Please design the back half of a small ball that holds a camera module and is tilted by hand. Work from the ball's centre in millimetres, lens toward +z, tilt axis along x.

The front half meets yours at z 0. It has two spigots, 3 across, that project to z −0.7 at (±5.65, 0), piloted for 1.4 x 5 screws driven from behind. The image sensor is 8 x 8 with its back at z 1. It is taped into the front half and should not be able to drop back. Its flat lead leaves straight to the rear.

The ball turns between two cheeks whose inner faces are at x ±10.3. They have 5.2 bores out to x ±14.9, each with a 5 x 1 O-ring at x ±12.9 that rubs on the trunnion. Turning takes up to 10 mN m. Walls and floor round the ball leave a radius of 10.1. Quantity: 100,000 a year.

The shell is half a sphere of 9.7 mm radius, which clears the surroundings by 0.4 mm at any tilt. Its sides carry half of each trunnion, 5 mm across and out to x ±14.4, with a wider collar inside the cheeks. Splitting the trunnions along the axis lets both halves draw straight from the mould.

I use ABS with 1 mm walls, injection moulded and gated at a trunnion's end, where the cheek hides the mark. The trunnions are cored, so that they don't sink and go out of round under the O-rings. The collars are thicker than the shell: 2 mm, and 2.8 mm beside the wells. They may sink a little, but between the cheeks and clear of the O-rings.

Two wells bring the screw heads down to z −1.6. That leaves 0.9 mm of plastic under each head and lets the 5 mm screws reach well into the front half. Flared seats lead its spigots in. Two ribs end 0.2 mm behind the sensor and keep it from dropping back, and a slot of 5 x 1.6 mm lets the lead out.

CAD program (CadQuery, mm):

```python
"""Ball rear."""

import math
import cadquery as cq

WALL = 1  # ABS shells
PLAY = 0.2
SMALL_CLEAR = 1.6
SMALL_BOSS_D = 3
SMALL_WELL_D = 3
SPIGOT, SPIGOT_PLAY = 0.8, 0.1  # the front half's spigots enter 0.1 less than the first; the second is the play across them
BALL_R = 9.7
BALL_COLLAR_D, BALL_COLLAR_X, TRUNNION_D, TRUNNION_X = 9.4, 10, 5, 14.4
SENSOR_Z = 1
BALL_SCREWS, BALL_SEAT_Z = [(-5.65, 0), (5.65, 0)], -1.6


def lean(height, angle):
    return abs(height) * math.tan(math.radians(angle))


def post(d, z0, z1, places=((0, 0),), draft=0.75):
    """Round posts or holes, d across at z0, that narrow toward z1 (and widen, if the draft is negative)."""
    cones = [
        cq.Solid.makeCone(d / 2, d / 2 - lean(z1 - z0, draft), abs(z1 - z0), cq.Vector(x, y, z0), cq.Vector(0, 0, z1 - z0))
        for x, y in places
    ]
    return cq.Workplane(obj=cq.Compound.makeCompound(cones))


def block(width, length, z0, z1, place=(0, 0), draft=0.75):
    """A rib, width x length at z0, that narrows toward z1."""
    inset = 2 * lean(z1 - z0, draft)
    return (
        cq.Workplane("XY", origin=(*place, z0))
        .rect(width, length)
        .workplane(offset=z1 - z0)
        .rect(width - inset, length - inset)
        .loft()
    )


def spigot_seat(d, z, places):
    """A flared seat, with its floor at z, for a boss that comes from above."""
    return post(d + SPIGOT_PLAY, z, z + SPIGOT + 0.1, places, -10)


def ball_body(inset=0):
    neck = math.sqrt(BALL_R**2 - (BALL_COLLAR_D / 2) ** 2)
    end = BALL_COLLAR_X - 0.9 - inset
    ball = [(-end, 0), (end, 0), (end, 1.5), (end - 1.5, BALL_R + 1), (1.5 - end, BALL_R + 1), (-end, 1.5)]
    if not inset:
        r, pin = BALL_COLLAR_D / 2, TRUNNION_D / 2
        half = [(TRUNNION_X, 0), (TRUNNION_X, pin - 0.3), (TRUNNION_X - 0.3, pin), (BALL_COLLAR_X, pin), (BALL_COLLAR_X - 0.2, r - 0.3), (BALL_COLLAR_X - 0.5, r),
                (neck + 0.6, r), (neck + 0.3, r - 0.4), (neck - 1, r - 0.4)]
    else:  # the trunnions are cored
        half = [(TRUNNION_X - inset, 0), (TRUNNION_X - inset, TRUNNION_D / 2 - 1.3 * inset)]
    trunnions = half + [(-x, y) for x, y in half[::-1]]
    profile = (
        cq.Sketch()
        .circle(BALL_R - inset)
        .polygon(ball + ball[:1], mode="i")
        .polygon(trunnions + trunnions[:1])
        .clean()
    )
    return cq.Workplane("XY").placeSketch(profile).revolve(360, (0, 0, 0), (1, 0, 0))


def make_ball_rear():
    fittings = post(SMALL_WELL_D + 2 * WALL, 0, -BALL_R, BALL_SCREWS, -0.75)
    for place in [(0, -3), (0, 3)]:  # ribs behind the image sensor
        fittings = fittings.union(block(3, WALL, SENSOR_Z - PLAY, -BALL_R, place, -0.5))

    lower = cq.Workplane("XY").rect(40, 40).extrude(-20)
    lead = (
        cq.Workplane("XY", origin=(0, 0, -BALL_R + 2))
        .rect(5, 1.6)
        .extrude(-3)
        .edges("|Z")
        .fillet(0.6)
    )
    return (
        ball_body()
        .cut(ball_body(WALL))
        .intersect(lower)
        .union(fittings.intersect(ball_body(WALL / 2)))
        .cut(spigot_seat(SMALL_BOSS_D, -SPIGOT + 0.1, BALL_SCREWS))
        .cut(post(SMALL_WELL_D, BALL_SEAT_Z, -BALL_R, BALL_SCREWS, -0.75))
        .cut(cq.Workplane("XY").pushPoints(BALL_SCREWS).circle(SMALL_CLEAR / 2).extrude(-3))
        .cut(lead)  # way of the camera's lead
    )


result = make_ball_rear()
```
